A 7.2 kg battery, 210 mm across the machine, 135 mm fore and aft and 120 mm high with square lower edges, stands on the floor plate of a load carrier and is lifted out upwards by one person; this part keeps it in place fore and aft. Measured from the battery's centre, upright steel walls stand 72 mm behind and 75 mm ahead, and the plate has two M5 threads 111 mm to either side. These take the studs of hexagonal pillars, 10 mm across flats, which hold a strap over the battery. Hard stops and van transport can push the battery with about 1 g, or 71 N, and 200 are needed a year.

The pillars already stop the battery sideways, as they stand within 1 mm of its ends. What remains is the fore-and-aft push, so the part is a channel with two upright flanges and open ends.

Inside it measures 139 mm, 2 mm more than the battery on each side. The bends have an inside radius of 2 mm, which leaves 135 mm of flat floor, just the battery's depth. Its square lower edges therefore sit flat only while it is centred: 1 mm off, one of them rides 0.3 mm up its bend, and nearer the flange it rides higher. The strap keeps the battery from climbing out. Outside it is 143 mm and fits between the walls.

The flanges are 25 mm high. With all 71 N at the top of one, its root sees about 71 × 25 / 157 mm³ = 11 MPa, so 2 mm sheet is ample. The tray is 236 mm long to reach under the pillars, whose studs pass two 5.5 mm holes and clamp it without screws of its own. It is laser-cut, bent twice and zinc-plated.

The model, in build123d:

```python
"""Battery tray."""

from build123d import *

BATTERY_SIZE = (210, 135, 120)
TRAY_T = 2
STRAP_SIZE = (236, 40, 4)
STRAP_SCREW_X = 111
CLEAR = {3: 3.4, 4: 4.5, 5: 5.5, 6: 6.6, 8: 9}


def pair(x, y=0, centre=(0, 0)):
    return [(centre[0] + a * x, centre[1] + a * y) for a in (1, -1)]


def rounded(points):
    """A polygon; a third number at a corner is its radius."""
    with BuildSketch() as shape:
        Polygon(*[p[:2] for p in points], align=None)
        for x, y, r in [p for p in points if len(p) == 3]:
            fillet(shape.vertices().sort_by_distance((x, y, 0))[0], r)
    return shape.sketch if shape.sketch.faces()[0].normal_at().Z > 0 else rounded(points[::-1])


def bent(path, thickness, radius):
    """The section of a bent sheet; path is its face on the right hand of travel."""
    points = [Vector(p) for p in path]
    ways = [(b - a).normalized() for a, b in zip(points, points[1:])]
    lefts = [Vector(-w.Y, w.X) for w in ways]
    near, far = [path[0]], [tuple(points[0] + lefts[0] * thickness)[:2]]
    for k in range(1, len(ways)):
        left_turn = ways[k - 1].cross(ways[k]).Z > 0
        inside = points[k] + (lefts[k - 1] + lefts[k]) * (thickness / (1 + lefts[k - 1].dot(lefts[k])))
        near.append((*path[k], radius + thickness * left_turn))
        far.append((inside.X, inside.Y, radius + thickness * (not left_turn)))
    return rounded([*near, path[-1], tuple(points[-1] + lefts[-1] * thickness)[:2], *far[::-1]])


half = BATTERY_SIZE[1] / 2 + 2 * TRAY_T
with BuildPart() as tray:
    with BuildSketch(Plane.YZ):
        add(bent([(-half, 25), (-half, 0), (half, 0), (half, 25)], TRAY_T, TRAY_T))
    extrude(amount=STRAP_SIZE[0] / 2, both=True)
    with Locations(*pair(STRAP_SCREW_X)):
        Hole(CLEAR[5] / 2)

result = tray.part
```
